We need a cover for the top of a disinfection robot's lamp tower, 300 a year. Take the centre of the tower's top plate, on its upper face, as datum.

The plate is 294 across. Four M5 screws come up through it at 127 radius, at ±67.5 and ±157.5 degrees from forward. Each needs a seat inside the cover.

Under the cover stand eight lamp ends at 120 radius, one of them straight ahead, 25 across and 28 high, on flanges 44 across and 3 high. There are also four radar sensors at 80 radius, 36 high, and an antenna at the centre, 54 across and 18 high. The radars must see out sideways through the cover.

It is wiped with disinfectant, stands in the lamps' UV-C and carries no load but handling. The robot's hood slopes down towards the front, and the cover should follow it.

Radar has to pass, so metal is out. At 300 a year a vacuum-formed ABS shell needs only a cheap tool. The shell has about 1.7 times the area of its plan, so 5 mm sheet would thin to about 3. I form it from 6 mm to leave about 3.5, near enough to the 4 drawn for a part that is only handled. The tool is male, so that the inside keeps its size. UV-C makes bare ABS brittle, so the outside and the rim's edge are painted, with no metal in the paint.

The rim is 298 across, 2 beyond the plate all round. The side leans in 4 degrees so that the part leaves its tool, and the top edge has a 30 mm radius so that the sheet doesn't thin there.

The top is a shallow dome of 1,700 radius with its summit far behind the centre, so it falls towards the front like the hood. It is about 91 high at the rear. The slope is limited by the forward lamp end: the inside still clears it by about 5.

The shell stays plain and open below. The screw seats are separate ABS blocks bonded to the inside, since a formed sheet can't have thick bosses.

The model, in FreeCAD:

```python
"""Cap. The origin is the centre of the rim, 0.2 above the top plate; x points forward, z up."""

import math
import FreeCAD as App
import Part
from FreeCAD import Vector

WALL = 4
DRAFT = 4
CROWN_R = 1700
CAP_R, CAP_CROWN_X, CAP_CROWN_TOP, CAP_EDGE = 149, -360, 109, 30
LEAN = math.tan(math.radians(DRAFT))


def above(height, x, half_x, half_y):
    """All that lies above a surface which is a parabola along x and along y."""
    mix = ((1, 0, 0), (-0.5, 2, -0.5), (0, 0, 1))
    xs, ys = (x - half_x, x, x + half_x), (-half_y, 0, half_y)
    surface = Part.BezierSurface()
    surface.increase(2, 2)
    for i in range(3):
        for j in range(3):
            z = sum(mix[i][a] * mix[j][b] * height(xs[a], ys[b]) for a in range(3) for b in range(3))
            surface.setPole(i + 1, j + 1, Vector(xs[i], ys[j], z))
    return surface.toShape().extrude(Vector(0, 0, 700))


def crown(x, y, inset, apex, top):
    return top - inset - ((x - apex) ** 2 + y**2) / (2 * (CROWN_R - inset))


def cap_body(inset):
    low = -inset
    body = Part.makeCone(CAP_R - inset - low * LEAN, CAP_R - inset - (low + 130) * LEAN, 130, Vector(0, 0, low))
    body = body.cut(above(lambda x, y: crown(x, y, inset, CAP_CROWN_X, CAP_CROWN_TOP), 0, 200, 200))
    # the rim of the crown is the only edge that stays clear of the base
    rim = [e for e in body.Edges if e.BoundBox.ZMin > 1]
    return body.makeFillet(CAP_EDGE - inset, rim)


result = cap_body(0).cut(cap_body(WALL))
Part.show(result)
```
